A drone's body is two flat plates with 40 mm between their inner faces. We need the upright panel that closes one of its six sides: 900 a year.

Take the middle of the panel as datum. Both plates are 2 mm thick and have slots of 26 x 2.3 mm, round-ended, centred 45 mm to the left and right. Nothing may stand proud of the plates' outer faces. Hinge blocks at both ends leave 154.7 mm between them at the tightest place.

Posts and blocks hold the plates apart, so the panel carries only handling loads. The electronics behind it give off heat and need air. Nothing thicker than 6 mm should be able to get in. Bare connectors are close by, so the panel should not conduct.

The panel has to insulate, breathe and locate itself, but not carry. Phenolic laminate of 2 mm does not conduct and fits the 2.3 mm slots with play. It is milled flat in one setting.

The body of the panel is 154 x 39.8 mm, which leaves about 0.4 mm to each hinge block and 0.2 mm under the top plate. A body of 40 mm would have no play in the gap of 40 mm: milled 0.1 mm too high, it would keep the plates off the posts and blocks and be squeezed by their screws. At 39.8 mm, give or take 0.1 mm, it always stays clear. Two tabs on each long edge, 20 mm long, enter the plates' slots, so no screws are needed. Over the tabs it is 43.6 mm high. The panel stands on the bottom plate, 0.1 mm below the middle of the gap, so its lower tabs end 0.1 mm short of that plate's outer face, and its upper tabs 0.3 mm short of the top plate's. The tab roots have 1.3 mm radii, because a sharp inner corner would start a crack; the 26 mm slots leave room for them.

Eight upright slots of 5 x 26 mm let air through and stop anything of 6 mm. At 12 mm pitch they leave bars of 7 mm, and 6.9 mm above and below.

The model, in CadQuery:

```python
"""Side wall, drawn lying flat: x runs along it, y is up once it stands, and z = 0 is one face, 1 mm from the panel's middle."""

import cadquery as cq

PLATE_T, GAP = 2, 40
WALL_L, WALL_H = 154, 39.8  # lower than the gap, so that it never holds the plates apart
TAB_X = 45
TAB_L = 20
VENTS, VENT_PITCH, VENT = 8, 12, (5, 26)

wall = (
    cq.Workplane("XY")
    .rect(WALL_L, WALL_H)
    .extrude(PLATE_T)
)
tabs = (
    cq.Workplane("XY")
    .pushPoints([(-TAB_X, 0), (TAB_X, 0)])
    .rect(TAB_L, GAP + 2 * PLATE_T - 0.4)
    .extrude(PLATE_T)
)
wall = (
    wall.union(tabs)
    .edges("|Z")
    .filter(lambda e: abs(e.Center().x) < WALL_L / 2 - 1 and abs(abs(e.Center().y) - WALL_H / 2) < 0.01)
    .fillet(1.3)
)
vents = (
    cq.Workplane("XY")
    .rarray(VENT_PITCH, 1, VENTS, 1)
    .slot2D(VENT[1], VENT[0], 90)
    .extrude(PLATE_T)
)

result = wall.cut(vents)
```
